A spray hose runs along the underside of a drone's folding arm to the nozzle. This part keeps it from swinging in the rotor's wash.

- Arm: smooth carbon-fibre tube, 30 mm outside. It must not be drilled.
- The tube's outer end is free when the part is fitted.
- Hose: 8 mm outside. Its axis runs parallel to the tube's, 27 mm below it.
- The hose is threaded through by hand and must be able to shift lengthwise when the arm folds.
- Load: the weight of a short length of filled hose, and vibration.
- Crop chemicals, sunlight, washing.
- 8,000 a year.

The tube's end is open at assembly, so a closed ring will do; there is no snap to break and no screw to shake loose. I mould it in PA6 without glass fibre, which is tough enough to stretch over the tube. It must be a black grade stabilised with carbon black, as uncoloured PA6 turns brittle in sunlight.

The bore measures 30.02 mm at both faces and narrows by draft to about 29.94 mm in the middle, so it grips there by 0.06 mm while the clip is dry. In damp air PA6 swells by about 0.6%, which opens the bore by about 0.18 mm and ends the grip. From then on the adhesive alone keeps the clip in place. Spread in the bore, it would be wiped off as the clip slides on, and the gap opens only after it has set. So it is laid once the clip is in place, as a bead round the tube at both faces, and must be one that stays elastic.

The hose's eye is looser, 8.6 to 8.7 mm, so that the hose passes by hand and can slide. A web 3 mm thick joins the two rings and holds the hose 27 mm below the tube's axis.

The load is slight, so everything is small: 8 mm long, with walls of about 2 mm. The clip parts on its middle plane and both bores open outward from there, so a two-part mould without slides makes it.

The part in build123d (millimetres):

```python
"""Hose clip. Lies in x and y round the arm tube, with the hose's eye toward -y."""

from math import radians, tan
from build123d import *

DRAFT = 0.6
TUBE_D = 30
HOSE_D = 8
HOSE_DROP = 27


def rectangle(x0, x1, y0, y1):
    return [(x0, y0), (x1, y0), (x1, y1), (x0, y1)]


def inset(points, by):
    """The polygon with every side moved inward."""
    before, after = points[-1:] + points[:-1], points[1:] + points[:1]
    sense = 1 if sum(p[0] * q[1] - p[1] * q[0] for p, q in zip(points, after)) > 0 else -1
    moved = []
    for a, p, b in zip(before, points, after):
        u, v = (Vector(p) - Vector(a)).normalized(), (Vector(b) - Vector(p)).normalized()
        k = sense * by / (1 + u.dot(v))
        moved.append((p[0] - k * (u.Y + v.Y), p[1] + k * (u.X + v.X)))
    return moved


def faceted(points, levels, at=Plane.XY):
    """A polygon carried through levels (height, inset), with flat sides."""
    rings = [[at.from_local_coords((x, y, z)) for x, y in inset(points, by)] for z, by in levels]
    sides = [[a[i - 1], a[i], b[i], b[i - 1]] for a, b in zip(rings, rings[1:]) for i in range(len(points))]
    return Solid(Shell([Face(Wire.make_polygon(f)) for f in (rings[0], *sides, rings[-1])]))


def parted(points, below, above, at=Plane.XY, draft=DRAFT):
    """A prism that narrows both ways from its parting plane."""
    return faceted(points, [(z, abs(z) * tan(radians(draft))) for z in (below, 0, above)], at)


def rod(a, b, d, draft=0):
    """A cylinder from a to b, or a cone that narrows toward b."""
    way = Vector(b) - Vector(a)
    if draft:
        return Solid.make_cone(d / 2, d / 2 - way.length * tan(radians(draft)), way.length, Plane(a, z_dir=way))
    return Solid.make_cylinder(d / 2, way.length, Plane(a, z_dir=way))


def post(xy, z0, z1, d, draft=0):
    return rod((*xy, z0), (*xy, z1), d, draft)


def cut(*solids):
    add(list(solids), mode=Mode.SUBTRACT)


with BuildPart() as clip:
    for k in (1, -1):
        add([post((0, 0), 0, 4 * k, TUBE_D + 4.4, DRAFT), post((0, -HOSE_DROP), 0, 4 * k, HOSE_D + 4.6, DRAFT)])
    add(parted(rectangle(-1.5, 1.5, -HOSE_DROP, -TUBE_D / 2), -4, 4))
    for k in (1, -1):
        cut(post((0, 0), 4 * k, 0, TUBE_D + 0.02, DRAFT), post((0, -HOSE_DROP), 4 * k, 0, HOSE_D + 0.7, DRAFT))

result = clip.part
```
